- Closes the suction chamber over the diaphragm of a fuel nozzle's shut-off.
- Datum: the body's flat face and the chamber's axis, plus outward.
- Body: face 62 mm across, 54 mm over two flats; chamber 42 mm. M3 screw holes 27 mm from the axis at 40, 135, -135 and -40°.
- Diaphragm: 48 mm across, 1.2 mm thick, lying on the face; a tab 8.5 mm wide reaches 29.75 mm out at 0°. Rim and tab must seal.
- Suction arrives through a hole in the tab, 25.5 mm out.
- A 26 mm plate, its top at 1.75, must stop after rising 3.5 mm.
- Spring: 9.2 mm outside, 19.75 mm long when fitted, standing on that plate.
- Room under a soft cover: 56 mm wide, 34 mm high.
- Up to 15 kPa below atmosphere; diesel vapour, -20 to 50 °C. 20,000 a year.

One moulding in PA6-GF30 can be lid, stop, spring seat and air duct together, and the two-plate mould needs no slides.

The flange seats on the body's face, and a recess 0.95 mm deep takes the diaphragm. The recess, not the screws' torque, therefore sets the squeeze: 0.25 of 1.2 mm, or 21 %. It follows the tab as well, so the suction hole is sealed by the same rubber. A groove 2 mm wide leads from that hole into the chamber.

The ceiling stands at 5.25 mm, where the plate stops after its 3.5 mm. In its middle a narrow tower, 21.5 mm deep inside, holds the spring upright and gives it its length without raising the whole lid.

Walls are about 2 to 2.5 mm, the flange 4 mm. Its sides are cut to 54 mm like the body's. The four 3.4 mm holes are unevenly spaced, so the groove always meets the suction hole.

The model, in CadQuery:

```python
"""Vacuum cap."""

import math

import cadquery as cq

PIN_LIFT = 3.5
HEAD_R = 31
HEAD_HALF = 27
CHAMBER_R = 21
PLATE_T = 0.8
DIAPHRAGM_R = 24
DIAPHRAGM_GAP = 0.95
LID_FLANGE, LID_TOWER, LID_SCREW_R, LID_ANGLES = 4, 21.5, 27, (40, 135, -135, -40)  # uneven, so the cap fits one way
PORT_R = 25.5
PORT_TAB = 8.5
LID_HOLES = [(LID_SCREW_R * math.cos(math.radians(angle)), LID_SCREW_R * math.sin(math.radians(angle)))
             for angle in LID_ANGLES]


def outline(*corners):
    """A polygon; a corner's third number is its radius."""
    points = [corner[:2] for corner in corners]
    shape = cq.Sketch().polygon(points + points[:1])
    for corner in corners:
        if len(corner) == 3:
            x, y, radius = corner
            shape = shape.vertices(cq.selectors.NearestToPointSelector((x, y, 0))).fillet(radius).reset()
    return shape


def turned(*corners):
    """An outline of radii and heights, revolved about z."""
    return cq.Workplane("XZ").placeSketch(outline(*corners)).revolve(360, (0, 0, 0), (0, 1, 0))


def between_flats(shape):
    """The diaphragm's housing and its cap are flat at both sides, to pass under the cover."""
    flats = cq.Workplane("XY").rect(3 * HEAD_R, 2 * HEAD_HALF).extrude(90, taper=2)
    return shape.intersect(flats)


def diaphragm(thickness, play=0):  # round, with a tab that seals the vacuum passage
    return (
        cq.Workplane("XY")
        .circle(DIAPHRAGM_R + play)
        .extrude(thickness)
        .moveTo(CHAMBER_R, 0)
        .slot2D(2 * (PORT_R - CHAMBER_R) + PORT_TAB + 2 * play, PORT_TAB + 2 * play)
        .extrude(thickness)
    )


ceiling = DIAPHRAGM_GAP + PLATE_T + PIN_LIFT
cap = between_flats(turned((CHAMBER_R, 0), (HEAD_R, 0), (HEAD_R - 0.2, LID_FLANGE, 0.8), (CHAMBER_R + 2, LID_FLANGE, 0.5),
                           (CHAMBER_R + 1.8, ceiling + 2.5, 2), (7.7, ceiling + 2.5, 1), (7.3, LID_TOWER + 2.5, 2), (0, LID_TOWER + 2.5),
                           (0, LID_TOWER), (4.9, LID_TOWER), (5.3, ceiling, 1), (CHAMBER_R - 0.3, ceiling, 1)))
cap = cap.cut(diaphragm(DIAPHRAGM_GAP, 0.2))

# groove from the vacuum passage to the chamber
groove = cq.Workplane("XY").moveTo(CHAMBER_R, 0).slot2D(2 * (PORT_R - CHAMBER_R) + 2, 2).extrude(2.5)
cap = cap.cut(groove)

screw_holes = cq.Workplane("XY").pushPoints(LID_HOLES).circle(1.7).extrude(LID_TOWER)
result = cap.cut(screw_holes)
```
